- Keeps a fan's vibration out of a sheet-steel case. Four carry one fan of 45 g, so 800,000 are needed a year.
- Plate: 0.8 thick, hole 5.5.
- Fan: its face lies 1.7 behind the plate's inner face.
- Screw: shoulder 4.4 in diameter. The shoulder seats on the fan and holds the head's underside 4.0 from it; the head is 6.6 across.
- No metal may touch between screw, plate and fan.
- The part must stay in the plate by itself until the fan is fitted.
- Air: warm, dry, up to 15 K above the server's.

The screw's shoulder fixes the space at 4.0, so the rubber can be squeezed by a known amount however hard the screw is driven. The grommet is 4.5 high when free: 1.75 in front of the plate, 0.8 in it and 1.95 behind. Head and fan each press it by 0.25.

EPDM suits the warm air and keeps its spring. The front flange is 8 across, wider than the 6.6 head, so the head cannot reach the plate. The neck fills the 5.5 hole round the 4.4 shoulder, which leaves a wall of 0.55 between screw and steel.

Behind the plate the lip is 6.7 across. That is 0.6 larger than the hole all round: enough to hold the grommet during assembly, and small enough to push through and to strip from the mould. The mould parts at the flange's seat on the plate.

CAD program (FreeCAD, mm):

```python
"""Grommet. As moulded: screw head and fan each squeeze a lip, as far as the screw's shoulder lets them.
z runs from the plate's outer face out to the screw's head; FAN_Y is the fan's depth behind that face."""

import FreeCAD as App
import Part
from FreeCAD import Vector

T = 0.8
SHOULDER_D = 4.4
FAN_Y = 2.5
GROMMET_D, GROMMET_H, GROMMET_HOLE, SQUEEZE = 8, 1.5, 5.5, 0.25

bore, neck, rim, back = SHOULDER_D / 2, GROMMET_HOLE / 2, GROMMET_D / 2, GROMMET_HOLE / 2 + 0.6
nose, rear = GROMMET_H + SQUEEZE, -FAN_Y - SQUEEZE

points = [(bore, nose), (rim, nose), (rim, 0), (neck, 0), (neck, -T), (back, -T), (back, rear), (bore, rear)]
profile = Part.makePolygon([Vector(x, 0, z) for x, z in points + points[:1]])
body = Part.Face(profile).revolve(Vector(0, 0, 0), Vector(0, 0, 1), 360)


def is_circle(edge, radius, z):
    return (
        isinstance(edge.Curve, Part.Circle)
        and abs(edge.Curve.Radius - radius) < 1e-6
        and abs(edge.Curve.Center.z - z) < 1e-6
    )


outer = [e for e in body.Edges if is_circle(e, rim, nose) or is_circle(e, back, rear)]
result = body.makeFillet(0.5, outer)
Part.show(result)
```
